We need the foot fitting that joins a drone's leg to its skid. Origin: the middle of the skid. The skid lies along x, and the strut comes down from +y.

Both are 22 mm tubes. The skid passes through and has a 4.1 mm hole at its middle, along z. The strut ends at y = 14 and has a 4.1 mm hole at y = 40, also along z. A farm workshop must be able to swap either tube.

In use the strut leans 13° sideways, about the skid's axis. Rubber caps hold the skid's axis 17 mm above the ground, and the fitting itself must not touch flat ground.

The worst level landing brings 441 N straight up at the skid. Mud, stubble and fertiliser are normal. Plan for 120 a year.

Tubes that must be swapped call for sockets and bolts, not glue. Both bores are 22.1 mm, and one M4 bolt crosses each tube.

The fitting is milled from 28 mm 6061-T6 plate, which leaves about 3 mm of wall round the tubes, and the same between the strut's end and the skid. It holds the skid over 70 mm and the strut over 44 mm. At the strut's mouth the 13° lean gives 441 N x 13 mm = 5.8 N m, little for these sections. Fillets of 7 mm fill the inner corners where the arms meet.

Ground clearance shapes the outside. Leaning 13°, a sharp-edged 28 mm square would reach 16.8 mm down and all but scrape. With its long edges rounded to 10 mm it reaches 14.8, so 2.2 mm stays free at rest. In a hard landing the skid's spring and the soft caps eat into that, so a light touch then is still to be tested. The rounding also sheds stubble. The piece is anodised against fertiliser.

The part in build123d (millimetres):

```python
"""Tee. The skid runs along x, the strut comes from +y."""

from build123d import *

LEAD_IN = 0.5
LEG_D = 22
LEG_SEAT = LEG_D + 0.1
FITTING_W, CROSS_HOLE = 28, 4.1  # width and thickness of both arms, and the holes for the M4 bolts
TEE_L, TEE_STEM, TEE_FLOOR, TEE_BOLT, TEE_WEB, TEE_ROUND = 70, 58, 14, 40, 7, 10
DOWN = (0, 0, -1)
AFT = (0, -1, 0)
RIGHT = (1, 0, 0)
LEFT = (-1, 0, 0)
ON_FLOOR = (Align.CENTER, Align.CENTER, Align.MIN)


def holes(diameter, depth, places, way=DOWN):
    with Locations(*[Plane(place, z_dir=way) for place in places]):
        Cylinder(diameter / 2, depth, align=ON_FLOOR, mode=Mode.SUBTRACT)


def lead_in(diameter, place, way=DOWN, size=LEAD_IN):
    with Locations(Plane(place, z_dir=way)):
        Cone(diameter / 2 + size, diameter / 2, size, align=ON_FLOOR, mode=Mode.SUBTRACT)


half = FITTING_W / 2
with BuildPart() as tee:
    with BuildSketch() as side:
        Rectangle(TEE_L, FITTING_W)
        Rectangle(FITTING_W, TEE_STEM, align=(Align.CENTER, Align.MIN))
        fillet(side.vertices().filter_by(lambda v: abs(abs(v.X) - half) < 0.01 and abs(v.Y - half) < 0.01), TEE_WEB)
    extrude(amount=half, both=True)
    rims = tee.edges().filter_by(Plane.XY).filter_by(lambda e: abs(e.center().X) < TEE_L / 2 - 1 and e.center().Y < TEE_STEM - 1)
    fillet(rims, TEE_ROUND)
    holes(LEG_SEAT, TEE_L, [(-TEE_L / 2, 0, 0)], RIGHT)
    lead_in(LEG_SEAT, (TEE_L / 2, 0, 0), LEFT)
    holes(LEG_SEAT, TEE_STEM - TEE_FLOOR, [(0, TEE_STEM, 0)], AFT)
    lead_in(LEG_SEAT, (0, TEE_STEM, 0), AFT)
    holes(CROSS_HOLE, FITTING_W, [(0, 0, half), (0, TEE_BOLT, half)])

result = tee.part
```
